Each joint of an assistive robot arm has a frameless motor behind a flat strain-wave gear. This part holds the motor's stator and front bearing, and centres both on the gear. Heights are from the gear ring's rear face.

- Housing bore: 85 mm, free for 4 mm above the gear ring. Eight M3 cap screws on a 78 mm circle pass through into the housing.
- Shaft flange: 34 mm across, turning, up to height 3.
- Front bearing: 20 × 32 × 7 mm, at 5 to 12.
- Stator: 60 mm stack at 12 to 27, bonded. End windings, 38 to 55 mm across, reach from 8.5 to 32.5.
- Rear plate: 72 mm across, seated at 34, centred in the stator's 60 mm seat, with four M3 screws on a 66 mm circle.
- Motor leads leave sideways at 29 through a 6 mm bush.
- Torque: 1.1 Nm peak.
- Indoors, sealed in.
- 50 a year.

Bearing, stator and gear must share one axis, so the stator seat, the bearing seat and the 84.96 mm pilot are turned in one chucking from aluminium 6061-T6. The torque is small and the walls can be thin: 1.7 mm round the stator.

The front end winding reaches back over the bearing. A trough from 36 to 57 mm across clears it by 1 mm at each side and 2.5 mm below. That leaves a 2 mm wall round the bearing and a 1.5 mm ledge on which the stack lands. A 1.5 mm lip stops the bearing on the gear side. The front is recessed 3.5 mm to clear the turning shaft flange.

At the rear the barrel grows to a 72 mm rim, thick enough for the M3 threads. It cannot be larger: the housing screws' 5.5 mm heads come in to 72.5 mm across, and they must pass it.

The lead hole lies at 22.5°, midway between two housing screws. These go in after the motor, and at 0° the hole would be in line with one of them, so that the leads would bar the way of that screw's head and key.

The part in build123d (millimetres):

```python
"""Motor carrier. The gear ring's rear face, from which the brief's heights are counted, is at z = 28; z rises toward the rear plate."""

import math
from build123d import *

LEAD_IN = 0.4
PLAY = 0.04  # between shaft and bore, at pilots and glued seats
PITCH = {2: 0.4, 2.5: 0.45, 3: 0.5, 4: 0.7, 5: 0.8, 6: 1, 8: 1.25, 10: 1.5}
CLEAR = {2: 2.4, 2.5: 2.9, 3: 3.4, 4: 4.5, 5: 5.5, 6: 6.6, 8: 9, 10: 11, 12: 13}
GEAR_OD, GEAR_PCD, GEAR_Z, GEAR_W = 85, 78, 18, 10  # strain wave gear, size 25
CARRIER_Z, CARRIER_FLANGE, CARRIER_WEB, CARRIER_END = GEAR_Z + GEAR_W, 4, 31.5, 62
CARRIER_OD, RIM_OD, RIM_Z, RIM_PCD = 63.5, 72, 52, 66
STATOR_OD = 60
STATOR_Z = 36.5
FRONT_BEARING, FRONT_Z = (20, 32, 7), 33  # 6804
BEARING_BOSS = 36
MOTOR_LEAD_Z, MOTOR_LEAD_WAY = 57, 6


def corners(points):
    """The corners (r, z) of a turned section; a third number chamfers that corner."""
    out = []
    for before, (r, z, *edge), after in zip(points[-1:] + points[:-1], points, points[1:] + points[:1]):
        for other in (before, after) if edge else ():
            share = edge[0] / math.dist((r, z), other[:2])
            out.append((r + (other[0] - r) * share, z + (other[1] - z) * share))
        out += [] if edge else [(r, z)]
    return out


def outline(points, plane=Plane.XY):
    """A closed polygon on that plane, facing along its normal."""
    turning = sum(a[0] * b[1] - b[0] * a[1] for a, b in zip(points, points[1:] + points[:1]))
    return Face(Wire.make_polygon([plane.from_local_coords(p) for p in points[::1 if turning > 0 else -1]]))


def section(points):
    return outline(corners(points), Plane.XZ)


def ring(inner, outer, z0, z1, edge=0):
    """The section of a plain ring, by its diameters."""
    e = (edge,) if edge else ()
    return [(inner / 2, z0, *(e if inner else ())), (outer / 2, z0, *e), (outer / 2, z1, *e), (inner / 2, z1, *(e if inner else ()))]


def top(z):
    return Plane.XY.offset(z)


def radial(r, angle, z):
    """A spot on a cylinder, looking outward."""
    return Rot(0, 0, angle) * Pos(r, 0, z) * Rot(0, 90, 0)


def tapped(d, reach):
    """The section of a blind tapped hole below z = 0, for a screw that reaches so far in."""
    depth = round(reach + 1.5 * PITCH[d] + 0.1, 1)
    core, end = round(d - PITCH[d] + 0.01, 1) / 2, depth + 2 * PITCH[d]
    return [(0, 0), (d / 2, 0), (d / 2, -depth), (core, -depth), (core, -end), (0, -end - 0.6 * core)]


def drilled(points):
    """The room that a hole of that section takes."""
    return Solid.revolve(section(points), 360, Axis.Z)


C = LEAD_IN
STATOR_SEAT = STATOR_OD + PLAY
BOSS_END, TROUGH_Z, TROUGH_OD = FRONT_Z + FRONT_BEARING[2], STATOR_Z - 2.5, STATOR_OD - 3
MOTOR_CARRIER = [(FRONT_BEARING[1] / 2 - 1.5, CARRIER_WEB, 0.3), (STATOR_OD / 2 - 1, CARRIER_WEB), (STATOR_OD / 2 - 1, CARRIER_Z, C), ((GEAR_OD - PLAY) / 2, CARRIER_Z, C),
                 ((GEAR_OD - PLAY) / 2, CARRIER_Z + CARRIER_FLANGE, C), (CARRIER_OD / 2, CARRIER_Z + CARRIER_FLANGE), (CARRIER_OD / 2, RIM_Z), (RIM_OD / 2, RIM_Z),
                 (RIM_OD / 2, CARRIER_END, C), (STATOR_SEAT / 2, CARRIER_END, C), (STATOR_SEAT / 2, BOSS_END), (FRONT_BEARING[1] / 2, BOSS_END, C),
                 (FRONT_BEARING[1] / 2, FRONT_Z), (FRONT_BEARING[1] / 2 - 1.5, FRONT_Z)]

with BuildPart() as p:
    revolve(section(MOTOR_CARRIER), Axis.Z)
    revolve(section(ring(BEARING_BOSS, TROUGH_OD, TROUGH_Z, BOSS_END)), Axis.Z, mode=Mode.SUBTRACT)  # room for the end winding
    with Locations(top(CARRIER_Z + CARRIER_FLANGE)), PolarLocations(GEAR_PCD / 2, 8):
        Hole(CLEAR[3] / 2, CARRIER_FLANGE)
    with Locations(top(CARRIER_END)), PolarLocations(RIM_PCD / 2, 4, 45):
        add(drilled(tapped(3, 5)), mode=Mode.SUBTRACT)
    with Locations(radial(RIM_OD / 2, 22.5, MOTOR_LEAD_Z)):  # midway between two housing screws, so that the leads clear their heads and key
        Hole(MOTOR_LEAD_WAY / 2, 7)

result = p.part
```
